An outdoor inverter hooks on to its wall bracket by one horizontal edge and leans back against the bracket below that edge. Design the piece that takes this contact, so that the back sheet itself doesn't rub on the bracket.

- It sits on the outside of the back sheet: flat aluminium 5052, 1.5 mm thick and 402 mm wide.
- Measured down from the hooked edge, an air outlet takes the first 40 mm and must stay open. Slots begin at 208 mm.
- The bracket is taken to be as wide as its lip, 356 mm. The unit can hang up to 5 mm off its centre.
- Three times the weight, 990 N, acts about 125 mm in front of the hooked edge. This lever assumes the centre of mass at mid-depth.
- Rain, and -40 to 60 °C.
- One per unit, 50,000 units a year.

This is a contact face, so a plain strip does the job: 402 × 50 × 0.5 mm, stamped from 5052 sheet. It is spot-welded to the back and powder-coated with it. Steel could not be spot-welded to the aluminium back in this way.

The strip starts at the outlet's lower edge, 40 mm below the hooked edge, and ends at 90 mm, well above the slots. With its middle 65 mm down, the push at three times the weight is 990 × 125 / 65 = 1.9 kN. Spread over 356 × 50 mm that is 0.11 MPa, so contact pressure doesn't decide the thickness. The strip only has to stand proud of the sheet, and 0.5 mm does that.

It runs the full width of the back. That is 23 mm beyond the bracket on each side, so it still covers the bracket when the unit hangs 5 mm off centre.

The model, in CadQuery:

```python
"""Wall strip. x runs across the back and y up it; the hooked edge lies at y = 677, and the face toward the bracket on z = 0."""

import cadquery as cq

BOX_W = 402
BOX_BOTTOM = 46
BOX_TOP = 696
BOX = (-BOX_W / 2, BOX_W / 2, BOX_BOTTOM, BOX_TOP)
OUTLET = (-183, 183, 637, 677)
WALL_STRIP, WALL_STRIP_T = (*BOX[:2], 587, OUTLET[2]), 0.5


def panel(span, thickness, radius):
    left, right, bottom, top = span
    return (
        cq.Workplane("XY")
        .center((left + right) / 2, (bottom + top) / 2)
        .rect(right - left, top - bottom)
        .extrude(thickness)
        .edges("|Z")
        .fillet(radius)
    )


result = panel(WALL_STRIP, WALL_STRIP_T, 1)
```
